A robot's vertical axis is built on this upright plate, which then hangs on a carriage. Datum: front face, x from the middle, z from the cover's lower rim.

- Carriage behind: M5 threads at x -41.5/50.5, z 34/104, screwed from the front.
- Rail in front, 15 wide, z 0 to 240 on x -12.5: M3 every 40 from z 20. It needs a straight reference. Its guide blocks, 32 wide, run 4 above the plate.
- Three screw brackets in front, M4 threads at x 25/47, locating pins 4 mm at x 17/36, z 22, 194.5 and 251. Thrust up to 240 N, 30 ahead.
- Four spacers behind, M5 studs: x ±48, z 150/312.
- Cover: 122.6 wide inside, lid underside at z 329.5, side screws M3 at z 12/118.
- Sensor, M3 at x -41/-33, z 245, its lead at x -37, z 238; cable clip, M3 at x -44.5, z 134.
- A cable bundle passes to the front near x -18, z 280.
- 300 a year.

Rail and carriage sit on opposite faces, so the two must be flat and parallel. The plate is 6061-T6, faced on both sides to 10 mm, then drilled, tapped and anodised.

Ten millimetres also buries the screw heads. The M5 heads sink 5.5 mm in from the front and the M4 bracket screws 4.5 mm in from behind, so neither face has anything proud where a neighbour sits. In bending, 240 N at 35 mm from the middle of the thickness gives 8.4 N m, under 5 MPa across the plate.

A milled shoulder for the rail would mean removing the whole front face around it. Two 4 mm dowels at x -22 do the job instead, in holes reamed with those for the brackets. They are pressed in until 3 mm stands proud, so that the guide blocks pass 1 mm above them. Rail and screw are then parallel from one setting.

At 122.2 mm the plate slips into the cover with 0.2 mm a side and takes its screws in the edges. A 36 x 30 mm window with rounded corners passes the cables.

CAD program (build123d, mm):

```python
"""Head back plate."""

import itertools
from build123d import *

DOWN = (0, 0, -1)
LEFT = (-1, 0, 0)
RIGHT = (1, 0, 0)
FRONT = (0, -1, 0)
BACK = (0, 1, 0)
CUT = Mode.SUBTRACT
PITCH = {3: 0.5, 4: 0.7, 5: 0.8, 6: 1.0, 8: 1.25}  # ISO metric coarse
CLEAR = {3: 3.4, 4: 4.5, 5: 5.5, 6: 6.6}  # ISO 273, medium
CBORE = {3: 6.5, 4: 8, 5: 10, 6: 11}
TIGHT = {4: 3.99, 5: 4.99}


def pm(half, about=0):
    return about - half, about + half


def row(count, pitch, about=0):
    return tuple(about + (k - (count - 1) / 2) * pitch for k in range(count))


def grid(*axes):
    """Every combination of the given coordinates."""
    return list(itertools.product(*(a if isinstance(a, tuple) else (a,) for a in axes)))


TRAVEL = 300
Z_TRAVEL = 100
RAIL_W = 15
RAIL_PITCH = 40
Z_RAIL_L = 240
FLAG_T = 1
SENSOR_AT, SENSOR_SCREWS, SENSOR_LEAD = -30, grid(-7, pm(4), 0), 4.5
COLUMN_Y = 428
BEAM_Z = 547
CARRIAGE_FACE = -22
HEAD_SCREW_X = pm(46)
HEAD_SCREW_Z = pm(35)
HEAD_X = -154.5
HEAD_Z = 478
HEAD_H = 331
PLATE_T = 10
PLATE_W = 122.2
HEAD_Y = COLUMN_Y + CARRIAGE_FACE - PLATE_T
HEAD_COVER_Z, PILLARS, HEAD_WINDOW = (12, 118), grid(pm(48), 0, (150, 312)), (-18, 280, 36, 30)
R_AXIS = (-12.5, -59)
SCREW_AXIS = (36, -30)
Z_RAIL_AT = 120
Z_LOW = 68
SLIDE_W = 48
Z_FLAG_AT = 40
Z_BRACKET_SCREWS = pm(11)
Z_BRACKET_DOWELS = (-19, 0)
Z_DATUM_AT = pm(100)
CLIP_SCREW = 9
CLIP_AT = ((-53.5, 134), (-17, -11))
Z_FOOT, Z_BEARING, Z_MOTOR = (16, 12), (187, 15), (247, 8)  # underside and thickness of each bracket
BEAM = Pos(0, COLUMN_Y, BEAM_Z)
CARRIAGE = BEAM * Pos(-TRAVEL / 2, 0, 0)
HEAD = Pos(HEAD_X, HEAD_Y, HEAD_Z)
Z_SENSOR = Location(Plane((R_AXIS[0] - SLIDE_W / 2 - FLAG_T / 2, 0, Z_LOW + Z_TRAVEL + Z_FLAG_AT - SENSOR_AT), x_dir=DOWN, z_dir=FRONT))
CLIPS = (Location(Plane((CLIP_AT[0][0], 0, CLIP_AT[0][1]), x_dir=RIGHT, z_dir=FRONT)), Location(Plane((-SLIDE_W / 2, *CLIP_AT[1]), x_dir=BACK, z_dir=LEFT)))


def moved(place, points):
    return [tuple((place * Pos(*p)).position) for p in points]


def seats(points, way, place=Location()):
    """A place at each point whose -z looks along way: where a drill enters or a screw's head bears."""
    return [place * Location(Plane(p, z_dir=-Vector(way))) for p in points]


def boss(points, way, d, length, mode=Mode.ADD):
    with Locations(*seats(points, way)):
        Cylinder(d / 2, length, align=(Align.CENTER, Align.CENTER, Align.MAX), mode=mode)


def drill(points, way, d, depth):
    boss(points, way, d, depth, CUT)


def tap(points, way, m, depth):
    """Blind threads, with three pitches of core hole below them."""
    drill(points, way, m, depth)
    drill(points, way, round(m - PITCH[m] + 0.01, 1), depth + 3 * PITCH[m])


def counterbore(points, way, m, sunk, depth):
    drill(points, way, CLEAR[m], depth)
    drill(points, way, CBORE[m], sunk)


def pad(plane, points, size, radius, depth, mode=Mode.ADD):
    """Round-cornered rectangles on a plane, extruded by depth."""
    with BuildSketch(plane, mode=Mode.PRIVATE) as sketch:
        with Locations(*points):
            RectangleRounded(*size, radius)
    extrude(sketch.sketch, depth, dir=plane.z_dir, mode=mode)


def rail_holes(length):
    return row(length // RAIL_PITCH, RAIL_PITCH)


HEAD_SCREWS = moved(HEAD.inverse() * CARRIAGE * Pos(0, CARRIAGE_FACE - PLATE_T, 0), grid(HEAD_SCREW_X, 0, HEAD_SCREW_Z))
Z_RAIL_HOLES = grid(R_AXIS[0], 0, tuple(Z_RAIL_AT + z for z in rail_holes(Z_RAIL_L)))
Z_BRACKET_HOLES, Z_DOWELS = ([(SCREW_AXIS[0] + x, PLATE_T, z + t / 2) for z, t in (Z_FOOT, Z_BEARING, Z_MOTOR) for x in xs] for xs in (Z_BRACKET_SCREWS, Z_BRACKET_DOWELS))
Z_DATUMS = grid(R_AXIS[0] - RAIL_W / 2 - 2, PLATE_T, tuple(Z_RAIL_AT + z for z in Z_DATUM_AT))

height = HEAD_H - 5
with BuildPart() as plate:
    pad(Plane.XZ, [(0, height / 2)], (PLATE_W, height), 2, -PLATE_T)
    pad(Plane.XZ, [HEAD_WINDOW[:2]], HEAD_WINDOW[2:], 8, -PLATE_T, CUT)
    counterbore(HEAD_SCREWS, BACK, 5, 5.5, PLATE_T)
    drill(Z_RAIL_HOLES + moved(Z_SENSOR, SENSOR_SCREWS) + moved(CLIPS[0], [(CLIP_SCREW, 0, 0)]), BACK, 3, PLATE_T)
    drill(Z_DOWELS + Z_DATUMS, FRONT, TIGHT[4], PLATE_T)
    drill(moved(Z_SENSOR, [(0, 0, 0)]), BACK, SENSOR_LEAD, PLATE_T)
    counterbore(Z_BRACKET_HOLES, FRONT, 4, 4.5, PLATE_T)
    drill(PILLARS, BACK, 5, PLATE_T)
    tap(grid(-PLATE_W / 2, PLATE_T / 2, HEAD_COVER_Z), RIGHT, 3, 7)
    tap(grid(PLATE_W / 2, PLATE_T / 2, HEAD_COVER_Z), LEFT, 3, 7)

result = plate.part
```
